The right side of the robot's deck needs a removable cover over the control housing and its cables. Zero is the deck's top face in the middle plane, level with the front lower fixing; x aft, y right, z up, in mm.

- Lower tabs: M6 threads at x 0 and 305, z 16, outer face at y 222.
- Upper tabs: M6 threads at x 23 and 286, z 179, outer face at y 146.5.
- A hoop tube runs above the upper tabs, underside at z 194.5.
- Control housing: 158 diameter, axis along x at y 100, z 83, from x −37 to 163.

It only has to bear knocks and washing down. Silt must not collect behind it. Order quantity is 60 a year.

The upper fixings sit 75 mm further in than the lower ones, so the cover has to lean. A straight slope from tab to tab would cut close to the housing. Instead the panel stands upright to z 98, folds in by 48°, and folds upright again into a lip on the upper tabs. The sloping part passes about 14 mm outside the housing.

It is 2 mm aluminium 5052-H32, laser-cut and painted. This alloy takes the two bends cold, and they stiffen a panel some 350 mm long that would otherwise drum and dent.

The lower edge stands 3 mm above the deck so that water and fine silt run out. The lip ends 3 mm under the hoop. Four 6.6 mm holes match the tabs, and all four screws go in from outside. The upright panel also has a 5 mm hole and two slanting slots near its front.

The part in OpenSCAD (millimetres):

```openscad
/* Right cover, drawn in side view: x runs aft, y up, and z inward from the upright panel's outer face.
The brief's zero lies at x = -258, y = 300, z = 224. */

$fn = 96;

HULL_Y = 150;
HULL_T = 6;
HULL_OUT = HULL_Y + HULL_T;
DECK_Z = 296;
DECK_T = 4;
DECK_TOP = DECK_Z + DECK_T;
HOOP_D = 25;
HOOP_TOP = 507;
HOOP_Y = HULL_OUT - HOOP_D / 2;
COVER_T = 2;
COVER_Y = 222;
COVER_CREASE_Z = 398;
COVER_LEAN = 48;
COVER_SCREWS_X = [-258, 47];
COVER_SCREW_Z = 316;
COVER_HOLE_AT = [-212, 339];
COVER_HOLE_D = 5;
TAB_T = 6;
TOP_SCREWS_X = [-235, 28];
TOP_SCREW_Z = 479;
CLEAR_M6 = 6.6;

front = -256;
rear = 44;
t = COVER_T;
shoulder = (COVER_Y - HOOP_Y - TAB_T / 2 - 3 * t * (1 - cos(COVER_LEAN))) / sin(COVER_LEAN);
top = HOOP_TOP - HOOP_D / 2 - 3;

// Start of the lip's outer face, in y and z
lip_y = COVER_CREASE_Z + 3 * t * sin(COVER_LEAN) + shoulder * cos(COVER_LEAN);
lip_z = 3 * t * (1 - cos(COVER_LEAN)) + shoulder * sin(COVER_LEAN);

function unit(v) = v / norm(v);

function arc(centre, r, from, to, steps = 24) =
    [for (i = [0:steps]) let (a = from + (to - from) * i / steps) centre + r * [cos(a), sin(a)]];

// Points of one corner, where a and b point to the corners before and after it
function rounded(here, a, b, r) =
    let (half = acos(a * b) / 2, start = atan2(a.x, -a.y))
    arc(here + unit(a + b) * r / sin(half), r, start, start + 180 - 2 * half);

// A counterclockwise polygon through corners [x, y], rounded where a corner is [x, y, radius].
module outline(corners) {
    n = len(corners);
    xy = [for (c = corners) [c.x, c.y]];
    polygon([
        for (k = [0:n - 1])
            each len(corners[k]) < 3
                ? [xy[k]]
                : rounded(xy[k], unit(xy[(k + n - 1) % n] - xy[k]), unit(xy[(k + 1) % n] - xy[k]), corners[k][2])
    ]);
}

// Round holes of one diameter
module holes(d, spots) {
    for (spot = spots) translate(spot) circle(d = d);
}

module slot(length, width) {
    hull()
        for (x = [-1, 1]) translate([x * (length - width) / 2, 0]) circle(d = width);
}

module side_view() {
    difference() {
        outline([
            [-282, DECK_TOP + 3, 3],
            [71, DECK_TOP + 3, 3],
            [73, COVER_CREASE_Z - 3, 6],
            [rear, COVER_CREASE_Z - 3],
            [rear, top, 4],
            [front, top, 4],
            [front, COVER_CREASE_Z]
        ]);
        holes(CLEAR_M6, [for (x = COVER_SCREWS_X) [x, COVER_SCREW_Z]]);
        holes(COVER_HOLE_D, [COVER_HOLE_AT]);
        for (x = [-6.5, 6.5])
            translate([-229 + x, 343]) rotate(74) slot(28, 4);
        holes(CLEAR_M6, [for (x = TOP_SCREWS_X) [x, TOP_SCREW_Z]]);
    }
}

// Section of the bent sheet, y to the right and z up, running past the cover at both ends
module sheet_section() {
    lower = [COVER_CREASE_Z, 2 * t];
    upper = [lip_y, lip_z - t];
    polygon(concat(
        [[DECK_TOP, 0]],
        arc(lower, 2 * t, -90, COVER_LEAN - 90),
        arc(upper, t, 90 + COVER_LEAN, 90),
        [[HOOP_TOP, lip_z], [HOOP_TOP, lip_z + t]],
        arc(upper, 2 * t, 90, 90 + COVER_LEAN),
        arc(lower, t, COVER_LEAN - 90, -90),
        [[DECK_TOP, t]]
    ));
}

module cover() {
    intersection() {
        translate([0, 0, -1]) linear_extrude(lip_z + t + 2) side_view();
        translate([-300, 0, 0]) rotate([90, 0, 90]) linear_extrude(400) sheet_section();
    }
}

cover();
```
